To keep a floor robot out of open shafts, a small line sensor in each end wall watches the floor ahead. Your part aims it. The wall is 3 mm plastic and its outer face leans 1 degree, looking slightly down. The opening in it is 54 wide and 29 high with 4 mm corners, centred 106 above the floor.

The sensor is 30 × 12 and 10 deep, on a foot of 47 × 12 × 2 with two holes 38 apart for 2.9 mm tapping screws, 9.5 long. A socket of 10 × 5 stands 6 out of its back. It sees a flat fan of 120 degrees, level from side to side, that must strike the floor about 350 ahead of the wall with nothing in its way. The sensor shouldn't stand proud, where it would be knocked. Dusty, indoors, 240 a year.

The angle comes first. From about 107 mm up, striking the floor 350 mm ahead means looking down atan(107/350) = 17 degrees. The wall already gives 1, so the seat is tilted 16 degrees.

The seat lies 12 mm behind the wall's face, which keeps the sensor's foremost edge 0.7 mm inside it. From the middle of the sensor to the rim's front is only about 4 mm, so a 120 degree fan needs 7 mm to each side there, and the pocket gives 24.

The body is 53 × 28 mm, 0.5 mm clear of the opening all round, and 22 mm deep so the tapping screws have material to bite in, through 2.2 mm holes. A 12 × 7 mm passage lets the socket through. A rim of 64 × 39 mm, 1.5 mm thick, sets the depth and is glued to the wall. A tilted pocket in a small block suits PA12 powder printing, dyed black.

The part in build123d (millimetres):

```python
"""Edge pod. Glued into an end wall by its rim; aims an edge sensor at the floor ahead. Its origin is on the wall's outer face, in the middle of the opening; z points out of the wall and y up."""

from build123d import *

POD_OPENING = (54, 29)
POD_R = 4
POD_RIM = 5
POD_RIM_T = 1.5
POD_DEEP = 22
POD_PLAY = 0.5
EDGE_SIZE, EDGE_HOLES, EDGE_SOCKET, EDGE_DIP, EDGE_SEAT = (30, 12, 10), 38, (10, 5, 6), 16, (0, 4, -12)
DOWN = (Align.CENTER, Align.CENTER, Align.MAX)
SIDES = (-1, 1)  # left, right
POD_SEAT, EDGE_SCREWS = Pos(EDGE_SEAT) * Rot(EDGE_DIP, 0, 0), [(s * EDGE_HOLES / 2, 0) for s in SIDES]


def bore(d, depth):
    Cylinder(d / 2, depth, align=DOWN, mode=Mode.SUBTRACT)


with BuildPart() as pod:
    with BuildSketch():
        RectangleRounded(*(size + 2 * POD_RIM for size in POD_OPENING), POD_R + POD_RIM)
    extrude(amount=POD_RIM_T)
    with BuildSketch():
        RectangleRounded(*(size - 2 * POD_PLAY for size in POD_OPENING), POD_R - POD_PLAY)
    extrude(amount=-POD_DEEP)
    chamfer(pod.faces().sort_by(Axis.Z)[0].edges(), 1)
    with BuildSketch(Plane(POD_SEAT)):
        RectangleRounded(EDGE_HOLES + 10, EDGE_SIZE[1] + 2, 2)
    extrude(amount=POD_DEEP, mode=Mode.SUBTRACT)
    with Locations(POD_SEAT):
        Box(EDGE_SOCKET[0] + 2, EDGE_SOCKET[1] + 2, POD_DEEP, align=DOWN, mode=Mode.SUBTRACT)
        with Locations(*EDGE_SCREWS):
            bore(2.2, POD_DEEP)

result = pod.part
```
